Four of these hang a 3.2 kg box on an outside wall, so we use 16,000 a year.

Datum: the M8 screw that joins the lug to the back of the box. The screw comes from the wall's side, with a 90 degree countersunk head 14.5 across, and a nut inside the box holds it. A steel sealing ring, 17.5 across, lies between lug and box. The box's edge is 25 from the screw. The wall screw must be reachable with a driver past that edge. It has a 6 mm shank and a head 9.5 across, and the upper pair should let the box be hung on screws already in the wall.

A shove on the open door pulls one lug off the wall with about 40 N. The weight adds 16 N along each upper lug. The total height over the lugs is limited: stay within 75 of the datum.

At 16,000 a year a flat part from a progressive die is cheapest: 1.9 mm DC01, pierced, countersunk and blanked, then painted.

The lug is 70 x 30 mm. Its keyhole lies 43 mm from the box screw, 18 mm past the box's edge, and its tip 58 mm. The 10 mm opening passes the wall screw's head, and the 8 mm slot beyond it drops over the shank.

With the wall screw at the slot's end, 40 N acts 50 mm from the box screw. The section there gives 40 x 50/(19.3 x 1.9²/6) = 172 MPa, close to the yield of soft DC01, so it must be tested.

Two limits remain. The sheet is too thin to sink the head: the 8.5 mm hole is countersunk to 10.7 mm, and the head stands 2.6 mm proud towards the wall. The slot also holds a 9.5 mm head by only 0.75 mm a side, so the final screws need washers.

The part in CadQuery (millimetres):

```python
"""Wall lug. x counts from its end behind the box, 12 short of the box screw; z = 0 is the wall's side."""

import cadquery as cq

WALL_LUG_T, LUG_CORNER = 1.9, 2.5
LUG_SINK = 10.7  # seat of the countersunk head, on the wall's side
LUG_OUTLINE = [(0, -15), (42, -15), (70, -8.5), (70, 8.5), (42, 15), (0, 15)]
LUG_HOLE, KEYHOLE, LUG_SLOT = (12, 8.5), (55, 10), (61, 8)  # place, width

lug = (
    cq.Workplane("XY")
    .polyline(LUG_OUTLINE)
    .close()
    .extrude(WALL_LUG_T)
    .edges("|Z")
    .fillet(LUG_CORNER)
)

lug = (
    lug.faces(">Z")
    .workplane(origin=(KEYHOLE[0], 0, 0))
    .hole(KEYHOLE[1])
    .faces(">Z")
    .workplane(origin=((KEYHOLE[0] + LUG_SLOT[0]) / 2, 0, 0))
    .slot2D(LUG_SLOT[0] - KEYHOLE[0] + LUG_SLOT[1], LUG_SLOT[1])
    .cutThruAll()
)

lug = (
    lug.faces("<Z")
    .workplane(origin=(LUG_HOLE[0], 0, 0))
    .cskHole(LUG_HOLE[1], LUG_SINK, 90)
)

result = lug
```
